Two of these per boat, 50 a year, keep a submarine's propeller shaft from moving lengthwise. They sit on the plain 4 mm stainless shaft, one on each side of the tail bearing, and run against PTFE washers 9 mm across. Thrust is up to 10 N, at 5,300 rpm in fresh water. Their place is set at assembly, to leave 0.1 mm of play, and the shaft has no flat or groove there.

The outer one turns in a recess 11.5 mm across. Measured inward from the recess's mouth, its washer begins at 6.7 mm. A 3.4 mm hole for a key comes in from above at 3.6 mm. Nothing may stick out far enough to catch the recess. The inner one has more room, but should be the same piece.

A place that is set at assembly on a plain shaft calls for a ring with a grub screw. An M3 screw holds far more than 10 N.

With 0.1 mm of play, the ring must end 6.6 mm inside the recess. The key's hole is at 3.6 mm, so with the screw in the middle of its length the ring is 6 mm long and starts 0.6 mm inside the mouth. The outside is 10 mm, which covers the washer and clears the recess by 0.75 mm all round. It leaves a 3 mm wall, so a 3 mm grub screw ends flush and catches nothing.

I turn it from brass C360: face, ream to 4.05 mm and part off, then drill and tap the cross hole in a jig. The reamer then goes through once more, for the tap leaves a burr in the bore, and the ring has only 0.05 mm of clearance on the shaft. Tumbling takes off the burrs that would cut the PTFE.

The part in build123d (millimetres):

```python
"""Collar. z runs inward from the ring's outer end, which for the outer collar lies 0.6 mm inside the recess's mouth."""

from build123d import *

SLIP = 0.05
SHAFT_D = 4
COLLAR_D = 10
COLLAR_L = 6


def place(origin, z_dir, x_dir=None):
    return Location(Plane(origin=origin, x_dir=x_dir, z_dir=z_dir))


def turned(profile):
    """A solid of revolution about z, from its corners (diameter, z)."""
    with BuildPart() as part:
        with BuildSketch(Plane.XZ):
            with BuildLine():
                Polyline(*[(d / 2, z) for d, z in profile], close=True)
            make_face()
        revolve(axis=Axis.Z)
    return part.part


def bore(at, along, d, depth, point=False, sink=0):
    """What a drill takes from a point on: with its 118 degree point if the hole is blind, and a 90 degree countersink."""
    mouth = [(0, -2), (sink, -2), (sink, 0), (d, (sink - d) / 2)] if sink else [(0, 0), (d, 0)]
    return place(at, along) * turned([*mouth, (d, depth), (0, depth + 0.3 * d * point)])


def ring(inside, outside, length):
    return turned([(inside, 0), (outside, 0), (outside, length), (inside, length)])


with BuildPart() as collar:
    add(ring(SHAFT_D + SLIP, COLLAR_D, COLLAR_L))
    add(bore((0, 0, COLLAR_L / 2), (1, 0, 0), 3, COLLAR_D), mode=Mode.SUBTRACT)

result = collar.part
```
